The control console of a machine tool is a bent shell of 1.9 mm sheet steel, open at both ends and at the back. This part closes its right end.

**Interfaces**, measured forward and up from the lower rear corner:
- The shell's outer profile runs through (0, 0), (205, 0), (205, 42), (62, 510) and (0, 510) mm. Its bends have an outer radius of 3.9 mm.
- A removable back panel lies against the plane at 0.
- The screen's frame lies on the sloping front, and the keyboard shelf lies under the bottom from 130 mm forward. Both reach over the joint between the shell and this part.
- A cable rail inside the console ends against this part, 45 to 65 mm forward and 102 mm up.

**Duty**
- It keeps the shell in shape when somebody pushes the top edge backwards with 200 N. The other end takes half of that.
- It keeps oil mist out. No device or cable needs an opening on this side.
- Operators see it and brush against it, so it must have no sharp corners and must match the shell's paint.

Volume: 50 a year.

Strength hardly matters for this part. Half of the 200 N push is 100 N. Even without the shell's help, the bending stress in the plate peaks 203 mm below the top, where it is 124 mm wide: 6 x 100 x 203 / (1.9 x 124²) = 4 MPa. What counts is a tight joint with the shell and a clean outside.

So I use the shell's own thickness, 1.9 mm, in DC01. Both edges then take the same welding heat. The blank is laser-cut flat and needs no bending. It is welded on, and powder-coated together with the shell.

The plate lies on the shell's end instead of fitting inside it. Its outline is the shell's outer profile, so the seam runs along the outside edge, where it can be reached and dressed. It must be ground flush, because the screen's frame and the keyboard shelf lie over it. A plate set inside would need flanges, or a seam in the corner.

All five corners have a radius of 4 mm. They follow the shell's 3.9 mm bends, where square corners would stand out as points. The edge round the outer face is rounded to 0.5 mm all round, because a square laser-cut edge could scratch an operator who brushes against it. This is done after the seam is ground and before the console is coated, and it leaves 1.4 mm of the plate's edge flat beside the seam. The rear edge is straight and ends in the plane of the back panel. The plate has no holes, and the cable rail is welded to its plain inner face.

CAD program (CadQuery, mm):

```python
"""Console side right. X points to the right, Y to the rear and Z up; the brief's lower rear corner lies at Y = 75, Z = 0."""

from math import radians, tan
import cadquery as cq

SKIN = 1.9  # covers, 14 gauge
CONSOLE_HALF = 236
CONSOLE_Y = (-130, 75)
CONSOLE_KNEE = 42
CONSOLE_H = 510
CONSOLE_TILT = 17


def console_outline():
    front, back = CONSOLE_Y
    return [(back, CONSOLE_H), (front + (CONSOLE_H - CONSOLE_KNEE) * tan(radians(CONSOLE_TILT)), CONSOLE_H), (front, CONSOLE_KNEE),
            (front, 0), (back, 0)]


result = (
    cq.Workplane("YZ")
    .workplane(offset=CONSOLE_HALF - SKIN)
    .polyline(console_outline())
    .close()
    .extrude(SKIN)
    .edges("|X")
    .fillet(4)
    .faces(">X")
    .edges()
    .fillet(0.5)  # operators brush against the outer face
)
```
